To hold the arc's length, a carriage climbs along a fixed screw by turning a bronze nut, M6 x 1 and 15 mm long. The screw hangs from one arm of a steel frame and must neither turn nor drop. From the arm's outer face as datum, the arm is 8 mm thick, with a 6.02 mm reamed hole and a 2 mm cross pin at 4 mm. The nut's two ends travel between 16 and 81 mm. The far end of the screw has no support, and there is free room beyond it. The axial force is 100 N in work and 150 N at most, either way, near a welding arc. The shop needs 12 a year.

The screw is 81 mm long, so at the far end of its travel the nut is still engaged over all but the 0.6 mm end chamfer. It is cut from drawn 6 mm stainless bar, which resists rust beside the water-cooled torch and needs turning only at its neck and end chamfers before threading.

The first 9 mm stay plain and fill the arm's hole. A 2.01 mm cross hole, reamed 4 mm from the end, takes the pin that stops both turning and dropping. Next comes a neck, 4.7 mm across and 2.5 mm long, where the thread can run out. The thread starts at 11.5 mm, before the nut's nearest position.

At 150 N the weakest section, at the cross hole, sees 150 / 16.4 = 9 MPa. As a column held at one end, with 73 mm free and a 4.77 mm core, the screw would buckle only above 2 kN. It can therefore do without a lower bearing.

The model, in OpenSCAD:

```openscad
// AVC screw. M6 x 1; it hangs from the frame and does not turn.
//
// The arm's outer face lies at z = 65, and the screw runs from it toward -z, to z = -16.

$fn = 96;

FRAME_HALF = 65;
FRAME_ARM = 8;
FRAME_OPEN = FRAME_HALF - FRAME_ARM;
AVC_SCREW_D = 6;
AVC_SCREW_END = -16;
GROOVE_D = AVC_SCREW_D - 1.3;
PIN_D = 2.01;
edge = 0.6;
eps = 0.5;

module screw() {
    r = AVC_SCREW_D / 2;
    rotate_extrude()
        polygon([
            [0, AVC_SCREW_END],
            [r - edge, AVC_SCREW_END],
            [r, AVC_SCREW_END + edge],
            [r, FRAME_OPEN - 3.5],
            [GROOVE_D / 2, FRAME_OPEN - 3.5],
            [GROOVE_D / 2, FRAME_OPEN - 1],
            [r, FRAME_OPEN - 1],
            [r, FRAME_HALF - edge],
            [r - edge, FRAME_HALF],
            [0, FRAME_HALF]
        ]);
}

difference() {
    screw();
    // Cross hole through the screw, halfway through the arm
    translate([0, 0, FRAME_HALF - FRAME_ARM / 2])
        rotate([90, 0, 0])
            cylinder(d = PIN_D, h = AVC_SCREW_D + 2 * eps, center = true);
}
```
